Six spiny cockroach legs, for show only: they quiver, bend under a finger and never carry the toy. The same piece cushions the motor. In mm, x from the face, z from the floor (z 0).

Legs leave the belly through notches beyond y ±8.2: front and middle between x 14 and 30, floor z 12.4 falling to 10.6; hind between x 36 and 41, floor z 9.8. The cover's edge roofs the front and middle legs at z 15.2 and the hind at z 14.2. Inside, supports end at z 11.3, at x 23.1 and 29.8, y ±5 to ±7, and round two 3.5 bosses at (36.25, ±4.75). The cover clamps down to z 13.1. Any bar across the rear must pass between switch pins that end at x 39.7 and piers that begin at x 42.5, above the switch's top at z 10.7.

The motor, 6 across, lies along x at z 13 between ribs whose facing sides are at x 23.6 and 29.3. The cover's flat rib passes over it at x 26.4, z 17.3; fill that gap under pressure, against 0.35 N of shaking.

Stay within y ±42 and x 88. Two-part tools only. 1,000,000 a year.

Handling six loose legs per toy would cost far more labour than one moulding, so all six grow from a frame of two rails, 3.0 mm wide and 1.8 mm deep. That depth fills the clamp from z 11.3 to 13.1. Eyes with 3.7 mm holes go round the bosses and fix the frame's position, and a bar joins the rails at the rear.

TPE lets the legs bend and also suits the motor cushion. This is an arch 3 mm wide and 1.6 mm thick over the can. It tops out at z 17.6, so the rib at z 17.3 squeezes it by 0.3 mm and the can cannot rattle.

It is injection moulded. The parting runs through the middle of every leg, level across it. Spines and claws therefore spread sideways in pairs and lie in the parting, where a two-part tool can release them. The lowest foot is drawn about 0.4 mm above the floor. The soft legs sag further than that: at a modulus of 5 MPa the hind toe hangs about 3 mm lower, almost half of it from the thigh's bend and twist. Feet will therefore brush the floor, but each presses with less than its leg's own weight, under 0.2 g, so the legs look planted and carry none of the toy.

The part in CadQuery (millimetres):

```python
"""Leg frame. Six legs on a soft frame, with two eyes for the cover's screw bosses and a saddle over the motor."""

import math
import cadquery as cq

DRAFT = 0.6  # degrees, lean()'s default; not used here, as the saddle's mouth opens by 6
RIB = 1.0
PLAY = 0.2
LEG_Z = 12.2
LEGS = [dict(joints=[(20.2, -6.6, LEG_Z), (11.2, -20.3, 16.2), (19.4, -24.2, 7.4), (23.6, -29, 3.7)], thigh=3.9, shin=1.7, foot=1.05, bow=0.2, spines=4, spine=1.9, claw=1.2,
             rings=[0.5]),
        dict(joints=[(30.4, -6.6, LEG_Z), (21.7, -19.9, 14.6), (32.9, -26.4, 4.4), (44.1, -34.7, 1)], thigh=3.3, shin=1.7, foot=1.2, bow=0.2, spines=4, spine=2.3, claw=1.7,
             rings=[0.38, 0.58, 0.66, 0.74]),
        dict(joints=[(37.4, -6.6, LEG_Z), (39.3, -19.2, 9.6), (59.6, -22.8, 3), (76.2, -32.6, 1)], thigh=3.7, shin=2.0, foot=1.15, bow=0.55, spines=5, spine=3.1, claw=1.7,
             rings=[0.36, 0.54, 0.61, 0.68])]
THIGH_DEPTH, RING_RISE, KNEE_BLEND = 2.2, 0.38, 2.8
SPINE_ROOT, SPINE_TIP, SPINE_ANGLE = 1.1, 0.3, 48
CLAW_ROOT, CLAW_TIP, CLAW_ANGLE = 0.8, 0.45, 48
RAIL_Y, RAIL_WIDTH, RAIL_DEPTH, RAIL_ENDS, CROSSBAR = 6.5, 3.0, 1.8, (18.6, 42.2), 1.6
MOTOR_Z = 13.0
MOTOR_D = 6.0
SADDLE_X = 26.4
SADDLE_WIDTH = 3.0
SADDLE_WALL = 1.6
SADDLE_R = MOTOR_D / 2 + SADDLE_WALL
BOSS_D = 3.5
HEAD_ROOM_D = 3.6
COVER_SCREW_X = 36.25
COVER_SCREW_Y = 4.75
COVER_SCREWS = [(COVER_SCREW_X, side * COVER_SCREW_Y) for side in (-1, 1)]
TOWER_D = HEAD_ROOM_D + 2 * RIB


def lean(height, degrees=DRAFT):
    return height * math.tan(math.radians(degrees))


def limb_plane(at, along):
    """Square to the leg, with x level across it."""
    return cq.Plane(at, along.cross(cq.Vector(0, 0, 1)), along)


def shin_line(leg):
    knee, ankle = map(cq.Vector, leg["joints"][1:3])
    middle = (knee + ankle) * 0.5 - limb_plane(knee, ankle - knee).xDir * leg["bow"]
    return cq.Edge.makeThreePointArc(knee, middle, ankle)


def thorns(place, length, root, tip, angle):
    """A pair of cones that lean toward the toe, one to each side of the leg."""
    a = math.radians(angle)
    ways = [place.zDir * math.cos(a) + place.xDir * (side * math.sin(a)) for side in (-1, 1)]
    return cq.Workplane().newObject(
        [cq.Solid.makeCone(root / 2, tip / 2, length - 0.3, place.origin + way * 0.3, way) for way in ways])


def loft(sections):
    return cq.Workplane(obj=cq.Solid.makeLoft([section.val() for section in sections]))


def long_leg(leg):
    root, knee, ankle, toe = map(cq.Vector, leg["joints"])
    thigh, shin, foot, line = leg["thigh"], leg["shin"], leg["foot"], shin_line(leg)
    foot_length, foot_at = (toe - ankle).Length, limb_plane(ankle, toe - ankle)

    def shin_plane(part):
        return limb_plane(line.positionAt(part), line.tangentAt(part))

    # Thigh
    limb = loft([
        cq.Workplane(limb_plane(root + (knee - root) * part, knee - root)).ellipse(width / 2, depth / 2)
        for part, width, depth in [(0, 2.2, 1.4), (0.15, 0.9 * thigh, THIGH_DEPTH - 0.3), (0.35, thigh, THIGH_DEPTH), (0.65, 0.66 * thigh, THIGH_DEPTH - 0.2), (1, shin + 0.1, shin)]
    ])
    limb = limb.union(cq.Workplane().sphere(shin / 2 + 0.12).translate(knee))

    # A blend in the crook of the knee
    down, part = (knee - root).normalized(), KNEE_BLEND / line.Length()
    crook = cq.Edge.makeSpline([knee - down * KNEE_BLEND, line.positionAt(part)], tangents=[down, line.tangentAt(part)])
    limb = limb.union(loft([
        cq.Workplane(limb_plane(crook.positionAt(at), crook.tangentAt(at))).circle(0.4 * shin)
        for at in (0, 0.25, 0.5, 0.75, 1)
    ]))

    # Shin, with two rows of spines
    limb = limb.union(loft([
        cq.Workplane(shin_plane(part)).circle(d / 2)
        for part, d in [(0, shin), (0.5, shin - 0.05), (1, foot + 0.3)]
    ]))
    for k in range(leg["spines"]):
        part = 0.1 + 0.72 * k / (leg["spines"] - 1)
        limb = limb.union(thorns(shin_plane(part), leg["spine"], SPINE_ROOT, SPINE_TIP, SPINE_ANGLE))
    limb = limb.union(cq.Workplane().sphere(foot / 2 + 0.22).translate(ankle))

    # Foot, with its rings and claws
    r, outline = foot / 2, [(0, 0), (foot / 2 + 0.1, 0)]
    for at in (part * foot_length for part in leg["rings"]):
        rise = RING_RISE * (1 if len(outline) > 2 else 0.7)
        outline += [(r, at - 0.6), (r + rise, at), (r + rise, at + 0.2), (r, at + 0.4)]
    outline += [(r, foot_length + 0.2), (0, foot_length + 0.4)]
    limb = limb.union(
        cq.Workplane(cq.Plane(ankle, foot_at.yDir, foot_at.xDir))
        .polyline(outline).close()
        .revolve(360, (0, 0), (0, 1))
    )
    claws_at = limb_plane(ankle + foot_at.zDir * (foot_length - 0.2), toe - ankle)
    return limb.union(thorns(claws_at, leg["claw"] + 0.1, CLAW_ROOT, CLAW_TIP, CLAW_ANGLE))


front, rear = RAIL_ENDS

frame = cq.Workplane()
for leg in LEGS:
    frame = frame.union(long_leg(leg))
frame = frame.mirror("XZ", union=True)

rails = (
    cq.Workplane(origin=(0, 0, LEG_Z))
    .pushPoints([((front + rear) / 2, side * RAIL_Y) for side in (-1, 1)])
    .box(rear - front, RAIL_WIDTH, RAIL_DEPTH)
    .edges("|Z").fillet(1.0)
)
crossbar = cq.Workplane(origin=(rear - CROSSBAR / 2, 0, LEG_Z)).box(CROSSBAR, 2 * RAIL_Y, RAIL_DEPTH)
eyes = cq.Workplane(origin=(0, 0, LEG_Z)).pushPoints(COVER_SCREWS).circle(TOWER_D / 2).extrude(RAIL_DEPTH / 2, both=True)
frame = frame.union(rails.union(crossbar).union(eyes))
frame = frame.cut(
    cq.Workplane(origin=(0, 0, LEG_Z))
    .pushPoints(COVER_SCREWS)
    .circle((BOSS_D + PLAY) / 2)
    .extrude(RAIL_DEPTH, both=True)
)

across = cq.Workplane("YZ", origin=(SADDLE_X, 0, MOTOR_Z))
motor = across.circle(MOTOR_D / 2).extrude(SADDLE_WIDTH, both=True)
mouth = (
    across.polyline([
        (-MOTOR_D / 2, 0),
        (-MOTOR_D / 2 - lean(2, 6), -2),
        (MOTOR_D / 2 + lean(2, 6), -2),
        (MOTOR_D / 2, 0),
    ])
    .close()
    .extrude(SADDLE_WIDTH, both=True)
)
saddle = (
    across.moveTo(-SADDLE_R, 0)
    .threePointArc((0, SADDLE_R), (SADDLE_R, 0))
    .close()
    .extrude(SADDLE_WIDTH / 2, both=True)
    .union(cq.Workplane(origin=(SADDLE_X, 0, LEG_Z)).box(SADDLE_WIDTH, 2 * RAIL_Y, RAIL_DEPTH))
    .cut(motor)
    .cut(mouth)
)

result = frame.union(saddle)
```
